Please design the hand-turned body of the nut that presses a hi-hat cymbal down on its felt. The thread isn't yours: it sits in a knurled brass bush, 16 mm across and 7.5 mm high, which this part must hold against turning and pulling out.

Heights are from the part's lower edge. The bush stands from 6.5 to 14 mm. A knurled lock nut, 22 mm across, is jammed down on top at 14 mm. From below, a soft ring has to be held without glue. Its hub is 20.1 mm across and reaches up to 6.5 mm, its 23.2 mm flange stays under the lower edge, and two opposite pegs, 3.7 mm wide and centred at 2.6 mm, stand out from the hub. The near side of an M5 bolt is 21.5 mm from the axis. Expect sweat and constant vibration, and 10,000 pieces a year.

Moulding the part round the bush holds it by its knurl, with no pressing operation. Glass-filled nylon, PA6-GF30, keeps its shape under the jammed lock nut and needs no finish against sweat.

The neck is 19 mm across, so 1.5 mm of plastic surrounds the bush. The two end flush at 14 mm, and the lock nut bears on brass as well as plastic.

Below, a skirt with a 20.4 mm bore takes the soft ring's hub. Two drop-shaped eyes, 3.8 mm wide, go right through the skirt, and the ring's pegs snap into them. Side pins in the mould form the eyes.

The grip is a band 26 mm across and 5 mm high with 60 fine grooves, which leaves 8.5 mm for fingertips beside the bolt. The grooves run along the mould's opening direction, and the outside has 1 degree of draft.

The model, in FreeCAD:

```python
"""Adjusting nut."""

from math import radians, sqrt, tan
import FreeCAD as App
import Part
from FreeCAD import Vector

DRAFT = 1
SLOPE = tan(radians(DRAFT))
PEG_D = 3.8
PEG_Z = 2.6
PEG_TAIL = 0.8
SKIRT_D = 24
SKIRT_H = 5
SKIRT_BORE, HUB_H = 20.4, 6.5
GRIP_D, GRIP_H, GRIP_RIBS, NECK_D, NECK_H = 26, 5, 60, 19, 4
INSERT_D, INSERT_H = 16, SKIRT_H + GRIP_H + NECK_H - HUB_H  # its outside has a diamond knurl that keys it in the nut


def flutes(d, count, depth, z, height, slope=0):
    """The vee grooves of a straight knurl."""
    def vee(grow, z):
        # a 90 degree vee with each side moved out by grow
        tip, back = -depth - grow * sqrt(2), 0.1 + grow
        half = back - tip
        points = [(tip, 0), (back, -half), (back, half), (tip, 0)]
        return Part.makePolygon([Vector(d / 2 + x, y, z) for x, y in points])

    groove = Part.makeLoft([vee(0, z), vee(height * slope, z + height)], True, True)
    return Part.makeCompound([
        groove.rotated(Vector(0, 0, 0), Vector(0, 0, 1), (180 + 360 * i) / count)
        for i in range(count)
    ])


def peg_eyes():
    """Two drop-shaped eyes in the nut's skirt."""
    r, tail = PEG_D / 2, PEG_TAIL / 2
    points = [(-tail, 0), (tail, 0), (0.8 * r, PEG_Z - 0.55 * r), (-0.8 * r, PEG_Z - 0.55 * r), (-tail, 0)]
    outline = Part.makePolygon([Vector(x, -2 * GRIP_D, z) for x, z in points])
    drop = Part.Face(outline).extrude(Vector(0, 4 * GRIP_D, 0))
    eye = Part.makeCylinder(r, 4 * GRIP_D, Vector(0, -2 * GRIP_D, PEG_Z), Vector(0, 1, 0))
    return eye.fuse(drop).removeSplitter()


r, shoulder, top = GRIP_D / 2, SKIRT_H + GRIP_H, HUB_H + INSERT_H
profile = [
    (SKIRT_BORE / 2, 0), (SKIRT_D / 2 - SKIRT_H * SLOPE, 0), (SKIRT_D / 2, SKIRT_H), (r, SKIRT_H),
    (r - GRIP_H * SLOPE, shoulder - 0.6), (r - 0.7, shoulder), (NECK_D / 2, shoulder), (NECK_D / 2 - NECK_H * SLOPE, top),
    (INSERT_D / 2, top), (INSERT_D / 2, HUB_H), (SKIRT_BORE / 2 - HUB_H * SLOPE, HUB_H),
]
outline = Part.makePolygon([Vector(x, 0, z) for x, z in profile + profile[:1]])
nut = Part.Face(outline).revolve(Vector(0, 0, 0), Vector(0, 0, 1), 360)
nut = nut.cut(flutes(GRIP_D, GRIP_RIBS, 0.3, SKIRT_H, GRIP_H, SLOPE))
nut = nut.cut(peg_eyes()).removeSplitter()

result = nut
Part.show(result)
```
